This part joins a drone's motor plate to its arm, a lined carbon tube of 55 mm that ends 70 mm short of the motor's axis and has a level 5.2 mm cross hole 112 mm from that axis. The plate's flat underside lies 34 mm above the tube's axis; the plate ends 99 mm behind the motor's axis and has 6.6 mm holes at 75 and 92 mm, 26 mm to each side. The rotor pulls up with 510 N and turns the plate with 34 N m. Within 104 mm of the motor's axis, a slot in the pod leaves 66.4 mm of width. Six go on each drone, 360 a year, and it must come off for repair.

The part has to grip a round tube and offer a flat seat, with one section along its whole length. That suits an extrusion: 360 pieces of 82 mm use about 30 m of bar a year. 6063 extrudes well, and the bore is then machined to 55.1 mm.

The section is 66 mm wide, with a flat top 34 mm above the axis and at least 5.4 mm of wall round the tube. A 3 mm slit through the lug below lets two M5 screws close it, so it can be taken off again. A 5.2 mm cross hole takes a bolt that fixes the angle even if the grip slips.

Four M6 threads, 10 mm deep, hold the plate. Lift pries it about its rear edge: 510 N x 99 mm puts about 970 N on each of the two front screws, which these threads carry easily.

CAD program (build123d, mm):

```python
"""Pod clamp."""

from build123d import *

THREAD = {3: (0.5, 2.5, 3.4), 4: (0.7, 3.3, 4.5), 5: (0.8, 4.2, 5.5), 6: (1, 5, 6.6), 8: (1.25, 6.8, 9)}
LEAD = 0.5  # lead-in chamfers
BOLT_HOLE = 5.2  # cross bolts through tubes
TUBE_D = 55
COLLAR_DROP = 45
SLIT = 3
CLAMP_PLAY = 0.1
PINCH_Z = -38.5
MOUNT_FROM, MOUNT_TO, MOUNT_HALF, MOUNT_TOP, MOUNT_LUG, MOUNT_THREAD = -150, -68, 33, 34, 24, 10
MOUNT_SCREWS = [(x, sy * 26) for x in (-92, -75) for sy in (-1, 1)]
MOUNT_PINCH, CROSS_BOLT_X = (-112, -84), -112
LOW, HIGH = (Align.CENTER, Align.CENTER, Align.MIN), (Align.CENTER, Align.CENTER, Align.MAX)
ALONG_X, ALONG_Y = (1, 0, 0), (0, 1, 0)


def facing(at, way):
    """The place at a point, with z along a direction."""
    return Plane(at, z_dir=way).location


def tapped(size, depth):
    """A blind tapped hole, down from each active location; the drill goes three pitches deeper."""
    pitch, core, _ = THREAD[size]
    Cylinder(size / 2, depth, align=HIGH, mode=Mode.SUBTRACT)
    Cylinder(core / 2, depth + 3 * pitch, align=HIGH, mode=Mode.SUBTRACT)


def clear(size):
    return THREAD[size][2] / 2


def mount_section():
    with BuildSketch() as section:
        Circle(MOUNT_HALF)
        Rectangle(2 * MOUNT_HALF, MOUNT_TOP, align=(Align.CENTER, Align.MIN))
        Rectangle(MOUNT_LUG, COLLAR_DROP, align=(Align.CENTER, Align.MAX))
        fillet(section.vertices().filter_by(lambda v: abs(v.Y) > 1 and (abs(v.X) > 1)), 2)
        Circle((TUBE_D + CLAMP_PLAY) / 2, mode=Mode.SUBTRACT)
    return section.sketch


with BuildPart() as clamp:
    extrude(Plane.YZ.offset(MOUNT_FROM) * mount_section(), amount=MOUNT_TO - MOUNT_FROM, dir=ALONG_X)
    with Locations(facing((MOUNT_FROM, 0, 0), ALONG_X)):
        Cone((TUBE_D + CLAMP_PLAY) / 2 + LEAD, (TUBE_D + CLAMP_PLAY) / 2, LEAD, align=LOW, mode=Mode.SUBTRACT)
    Box(-2 * MOUNT_FROM, SLIT, COLLAR_DROP, align=HIGH, mode=Mode.SUBTRACT)
    with Locations(*[(x, y, MOUNT_TOP) for x, y in MOUNT_SCREWS]):
        tapped(6, MOUNT_THREAD)
    for s, r in ((1, clear(5)), (-1, 2.5)):
        with Locations(*[facing((x, 0, PINCH_Z), (0, s, 0)) for x in MOUNT_PINCH]):
            Cylinder(r, MOUNT_LUG / 2, align=LOW, mode=Mode.SUBTRACT)
    with Locations(facing((CROSS_BOLT_X, 0, 0), ALONG_Y)):
        Cylinder(BOLT_HOLE / 2, 2 * MOUNT_HALF, mode=Mode.SUBTRACT)

result = clamp.part
```
